We need a carrier for the controller board inside a small robot's tray. Datum: centre of the tray floor, y to the rear, heights from the floor.

- Four M2.5 studs at x ±26, y ±8.5 stand 9 mm high; the nuts on them offer a seat at 4 mm.
- Four screw ends at x ±17.5 and ±34.5, y 0 reach 5 mm.
- Screw heads 3.1 mm high stand at x ±25 and ±35, y ±24.5.
- A regulator, 22 wide, 45 long and 9 high, is centred at y +5, with ties adding 0.8 mm at each end.
- The board, 66 x 70 mm, has 3.2 mm holes at x ±27, y ±31.5 and its underside at 11.5 mm.

Pupils push plugs onto the board's rear corners with about 20 N. Yearly need: 600.

The regulator is taller than the seat, so the carrier has to go round it. I make a flat plate of 63 x 72 mm with a notch 24 mm wide, open to the rear. That leaves 1 mm at each side of the regulator and 1.7 mm ahead of its ties.

Resting on the nuts at 4 mm, the plate clears the screw heads by 0.9 mm. Two 3.2 mm holes at x ±17.5 let the inner screw ends in; the outer ones stand beyond its edges. At 1.5 mm thick its top is at 5.5 mm, which leaves 6 mm for standoffs under the board.

The notch leaves two arms, each 19.5 mm wide. If one standoff took the whole 20 N, 23 mm behind the stud, the arm would see 460 / 6.3 = 73 MPa at the stud's hole. 5052-H32 yields at about 190. The plate is laser cut, with no bends, and anodised black.

CAD program (FreeCAD, mm):

```python
"""Mounting plate. z = 0 is its underside, 4 mm above the tray floor; x and y are the brief's."""

import FreeCAD as App
import Part
from FreeCAD import Vector

T = 1.5
CORNER_R = 2
RING_R = 8.5
SMALL_HOLE = 2.7
M3_HOLE = 3.2
BASE_RING_Y = -1
LEG_X = 35.5
TRAY_RING_X = LEG_X + BASE_RING_Y - RING_R
MOUNT_W, MOUNT_D, MOUNT_R = 63, 72, 5
NOTCH_W, NOTCH_Y = 24, -20  # in the mounting plate, round the regulator
MOUNT_BOLTS = [(i * TRAY_RING_X, j * RING_R) for i in (1, -1) for j in (1, -1)]
STANDOFFS = [(i * 27, j * 31.5) for i in (1, -1) for j in (1, -1)]


def sized(points, d):
    return [(a, b, d) for a, b in points]


MOUNT_HOLES = sized(STANDOFFS, M3_HOLE) + sized(MOUNT_BOLTS, SMALL_HOLE) + [(i * (TRAY_RING_X - RING_R), 0, M3_HOLE) for i in (1, -1)]


def upright_edges(shape):
    return [e for e in shape.Edges if abs(e.CenterOfMass.z - T / 2) < 0.01]


def flat_plate(width, depth, corner, holes):
    plate = Part.makeBox(width, depth, T, Vector(-width / 2, -depth / 2, 0))
    plate = plate.makeFillet(corner, upright_edges(plate))
    return plate.cut([Part.makeCylinder(d / 2, T, Vector(u, v, 0)) for u, v, d in holes])


def make_mounting_plate():
    plate = flat_plate(MOUNT_W, MOUNT_D, MOUNT_R, MOUNT_HOLES)
    plate = plate.cut(Part.makeBox(NOTCH_W, MOUNT_D, T, Vector(-NOTCH_W / 2, NOTCH_Y, 0)))
    # a cut gives a compound; the plate is its only solid
    plate = plate.Solids[0]
    return plate.makeFillet(CORNER_R, [e for e in upright_edges(plate) if abs(abs(e.CenterOfMass.x) - NOTCH_W / 2) < 0.01])


result = make_mounting_plate()
Part.show(result)
```
